Under the mode knob of a pool robot sits a small sensor board with a lamp. Design the housing that holds the board, carries the turning knob and lets the lamp shine up to a lens.

Datum: z up the knob's axis from the cover's outer face, x toward the tail, mm. The cover is 3 thick, with a 12.3 hole on the axis, and has fixing bosses at x 8, y ±26.5, ending at z −13.5. The knob's bore is 12.3 at its tightest, and its top web ends at z 8.2. The lens is a 26 disc above z 8.4, with an 8 mm stem down to z 3.5; it keeps the knob on. The board is 38 across and 1.6 thick, centred at x 8, with a 3.2 notch in its −y edge. It senses a magnet in the knob, at radius 12 and z 0.8, and gets potted.

It works 2.5 m under water. 20,000 a year.

The lamp's light has to pass through the housing, so it is clear polycarbonate, moulded in a two-plate mould.

A 12 mm post rises through the cover as the knob's bearing. It is bored from both ends, and a 1.7 mm web between the bores keeps the water out and passes the light. The lens's stem sits in the upper bore.

Below the cover is a cup 42 mm across, open downward, so the board goes in from below and resin closes it. A ledge puts the board's face at z −7, 7.8 mm from the magnet. A 3 mm half-round key enters the board's notch. Without it the board could be potted at any angle, with its switches off the magnet's path.

The cup's roof is 2 mm thick. At 25 kPa over an 18 mm radius it sees about 1.24 x 0.025 x 18² / 2² = 2.5 MPa. Two ears take the screws.

The model, in build123d:

```python
"""Selector pod."""

import math
from build123d import *

WALL = 3
LEAST_DRAFT = 0.6
SMALL = (2.9, 2.3, 3.3, 6.2)
BOARD_T = 1.6
KNOB_H = 10.4
POST_D = 12
SELECTOR_X = 8
SELECTOR_D = 42
SELECTOR_EAR = (26.5, -13.5)
SELECTOR_SEAT = -7
SELECTOR_KEY = (0, 2 - SELECTOR_D / 2)
SELECTOR_KEY_D = 3


def outline(*runs):
    """A face inside runs of points, each an arc of three or a spline of more; straight lines join the runs."""
    with BuildSketch() as shape:
        with BuildLine():
            for run, following in zip(runs, runs[1:] + runs[:1]):
                if len(run) > 1:
                    {2: Line, 3: ThreePointArc}.get(len(run), Spline)(*run)
                if math.dist(run[-1], following[0]) > 1e-6:
                    Line(run[-1], following[0])
        make_face()
    return shape.sketch


def polygon(*points):
    return outline(*([p] for p in points))


def both(*shapes):
    return [*shapes, *(shape.mirror(Plane.XZ) for shape in shapes)]


def turned(*profile):
    """A solid of revolution about z through (radius, z) corners."""
    return Solid.revolve(Plane.XZ * polygon(*profile).face(), 360, Axis.Z)


def rod(d, z0, z1, draft=0.0):
    """A round of diameter d at z0 that narrows toward z1 by the draft."""
    return turned((0, z0), (d / 2, z0), (d / 2 - abs(z1 - z0) * math.tan(math.radians(draft)), z1), (0, z1))


def rounded(points, radius):
    with BuildSketch() as shape:
        add(polygon(*points))
        fillet(shape.vertices(), radius)
    return shape.sketch


def oblong(length, width, radius=0.0, centre=(0, 0)):
    corners = [(centre[0] + a * length / 2, centre[1] + b * width / 2) for a, b in ((-1, -1), (1, -1), (1, 1), (-1, 1))]
    return rounded(corners, radius) if radius else polygon(*corners)


def prism(sketch, z0, z1, draft=0.0):
    """A sketch raised or sunk from z0 to z1; it narrows on the way by the draft."""
    face = Pos(0, 0, z0) * sketch.face()
    if not draft:
        return Solid.extrude(face, (0, 0, z1 - z0))
    far = Pos(0, 0, z1 - z0) * face.outer_wire().offset_2d(-abs(z1 - z0) * math.tan(math.radians(draft)), Kind.INTERSECTION)
    return Solid.make_loft([face.outer_wire(), far], ruled=True)


r, top, (ear_y, ear_z) = SELECTOR_D / 2, -WALL - 0.2, SELECTOR_EAR
with BuildPart() as pod:
    add(Pos(SELECTOR_X, 0) * turned((0, top), (r - 0.3, top), (r, ear_z - 2), (r - 1.6, ear_z - 2), (r - 1.8, SELECTOR_SEAT), (r - 3, SELECTOR_SEAT), (r - 3.1, top - 2), (0, top - 2)))
    add(Pos(SELECTOR_X, 0) * Pos(SELECTOR_KEY) * rod(SELECTOR_KEY_D, top - 1, SELECTOR_SEAT - BOARD_T, LEAST_DRAFT))
    add(rod(POST_D, top - 1, KNOB_H - 2, 0.5))
    add(turned((0, top - 3), (3.6, top - 3), (3.4, 1.5), (0, 1.5)), mode=Mode.SUBTRACT)
    add(rod(8, KNOB_H - 2, 3.2, LEAST_DRAFT), mode=Mode.SUBTRACT)
    add(both(prism(oblong(9, 12, 2, (SELECTOR_X, ear_y - 1.5)), ear_z - 2, ear_z) - Pos(SELECTOR_X, 0) * rod(2 * r - 2, -20, 0)))
    add(both(Pos(SELECTOR_X, ear_y) * rod(SMALL[2], -20, ear_z + 1)), mode=Mode.SUBTRACT)

result = pod.part
```
